This part carries the cutting bit on the spindle motor of a small router, turning at 7,000 rpm.

From the face of the motor's boss, along the shaft:
- The shaft is plain and round, 5 mm across and 17 mm long.
- At the lowest position the table is 40.8 mm away. The collet and its nut stand 5 mm beyond this part.
- It takes a standard ER11 collet, 11 mm at the mouth with an 8 degree taper on each side, and its M14 x 0.75 nut. The collet moves 1.8 mm deeper as it closes by 0.5 mm.
- The user changes bits with one spanner on the nut and another on this part.
- Torque is up to 0.15 N m, with 20 N sideways on the bit.
- The bit must run true after hundreds of changes.
- It has to come off the shaft with a hex key.
- 5,000 a year.

Table clearance sets the length. With a 0.3 mm gap to the boss, a 35 mm body plus the collet's 5 mm ends at 40.3 mm, so it just clears the table.

The taper is what keeps the bit true, and a soft one would soon be marked by collets. I turn the body from 42CrMo4, harden it and grind it. The taper starts at 11 mm and narrows to 7.5 mm. A straight relief continues to 15.5 mm depth, so the collet's tail has room to move in as it closes.

Behind that is a 5 mm bore for the shaft, which fills 16.7 mm of it. That long fit resists the side load. Two M4 set screws face each other 5 mm from the rear end, so neither leaves a lopsided weight.

The body is 16 mm across, with two flats 14 mm apart and 9 mm long for the spanner. A 2 mm groove ends the M14 thread cleanly at the shoulder.

The model, in CadQuery:

```python
"""Chuck body. The motor's end is at z = 0."""

import math
import cadquery as cq

LEAD_IN = 0.5
SHAFT_D = 5
CHUCK_D = 16
CHUCK_BODY = 25
CHUCK_L = 35
CHUCK_THREAD = 14
CHUCK_RELIEF = (12.8, 2)
CHUCK_FLATS = 14
CHUCK_FLAT_SPAN = (12, 21)
CHUCK_SCREW_AT = 5
ER_D = 11
ER_ANGLE = 8
ER_DEPTH = 15.5  # the collet goes 1.8 deeper as it closes by 0.5
ER_RELIEF = 7.5  # round its tail
ER_CONE = (ER_D - ER_RELIEF) / 2 / math.tan(math.radians(ER_ANGLE))
SIDES = (-1, 1)


def turned(*points):
    """The solid of revolution about Z with this outline of (radius, z)."""
    return cq.Workplane("XZ").polyline(points).close().revolve(360, (0, 0, 0), (0, 1, 0))


r, thread, relief, floor = CHUCK_D / 2, CHUCK_THREAD / 2, CHUCK_RELIEF[0] / 2, CHUCK_L - ER_DEPTH
chuck = turned((SHAFT_D / 2 + LEAD_IN, 0), (r - LEAD_IN, 0), (r, LEAD_IN), (r, CHUCK_BODY), (relief, CHUCK_BODY), (relief, CHUCK_BODY + CHUCK_RELIEF[1]),
               (thread, CHUCK_BODY + CHUCK_RELIEF[1]), (thread, CHUCK_L - LEAD_IN), (thread - LEAD_IN, CHUCK_L), (ER_D / 2, CHUCK_L),
               (ER_RELIEF / 2, CHUCK_L - ER_CONE), (ER_RELIEF / 2, floor), (SHAFT_D / 2, floor), (SHAFT_D / 2, LEAD_IN))
flats = (
    cq.Workplane("XY", origin=(0, 0, CHUCK_FLAT_SPAN[0]))
    .pushPoints([(side * CHUCK_FLATS, 0) for side in SIDES])
    .box(CHUCK_FLATS, CHUCK_D, CHUCK_FLAT_SPAN[1] - CHUCK_FLAT_SPAN[0], centered=(True, True, False))
)
screw = cq.Workplane("YZ", origin=(0, 0, CHUCK_SCREW_AT)).circle(4 / 2).extrude(CHUCK_D, both=True)

result = chuck.cut(flats).cut(screw)
```
